- Main landing gear leg of a 2,170 kg aircraft. It carries one wheel and is the only spring besides the tyre.
- Datum: where the leg's axis meets the upright inner face of the wheel's foot plate, 122 inboard of the wheel's middle.
- From there the axis rises inboard at 36° from upright.
- Two blocks hold it, each 50 long with a 60.1 bore, centred 526 and 726 along the axis. An M12 bolt crosses the upper one, in the plane of the lean.
- A 6 mm brake hose must run down to the foot, protected. It leaves through a 16.5 mm hole in the foot plate, at the datum.
- Loads: 17.6 kN up at the wheel in a hard landing, and 2 kN aft at the ground when braking.
- It must come out of the blocks downward.
- Outdoors, on wet and gritty ground. 24 a year.

The hard landing decides the section. The lower block's edge is 501 mm up the axis, so the wheel's load acts 122 + 501 × sin 36° = 416 mm from it and bends the leg by 7.3 kN m. A 60 × 8 mm tube has a modulus of 15,070 mm³, which gives 486 MPa.

S355 would stay bent at that stress. I use 42CrMo4, hardened to 40 HRC after welding, which yields at roughly 1,100 MPa and leaves room for braking loads and rough landings.

The tube is sawn to length. Its lower end is cut at 36° to the axis, so it sits flat on the upright foot plate and has a long oval weld. The rest is straight and plain. Drawn 60 mm tube may not enter the 60.1 mm bores: it can be 0.25 mm over size, which is 0.15 mm too big for them, and hardening warps it. So the leg is turned from thicker tube to 60 mm, with 0.5 mm left on the outside from 490 mm up. That length is ground after hardening to 59.95–60.00 mm and blended into the rest. With 0.10–0.15 mm of play, it slides out of both blocks.

One 12.1 mm cross hole, 726 mm up, takes the bolt that holds it endways, where little bending is left. The 44 mm bore carries the brake hose.

42CrMo4 rusts on wet ground, and cracks can start from the pits. So once it is ground, the leg is painted up to 490 mm, greased above that and waxed in its bore.

The model, in FreeCAD, is the finished leg:

```python
"""Leg, drawn upright: z runs up its axis from the datum, and x is on the outboard side."""

import FreeCAD as App
import Part
from FreeCAD import Vector

LEG = (60, 8)  # diameter and wall; ground to 59.95 to 60.00 from 490 up, after hardening, and painted below that
LEG_ANGLE = 36
LEG_LENGTH = 766
BLOCK_AT = (526, 726)

outside = Part.makeCylinder(LEG[0] / 2, LEG_LENGTH + 60, Vector(0, 0, -60))
bore = Part.makeCylinder(LEG[0] / 2 - LEG[1], LEG_LENGTH + 60, Vector(0, 0, -60))
leg = outside.cut(bore)

# The foot is cut off at the leg's angle, through the datum
below = Part.makeBox(400, 400, 200, Vector(-200, -200, -200))
below = below.rotated(Vector(0, 0, 0), Vector(0, 1, 0), LEG_ANGLE - 90)
leg = leg.cut(below)

# Cross hole through both walls
leg = leg.cut(Part.makeCylinder(12.1 / 2, 800, Vector(-400, 0, BLOCK_AT[1]), Vector(1, 0, 0)))

result = leg
Part.show(result)
```
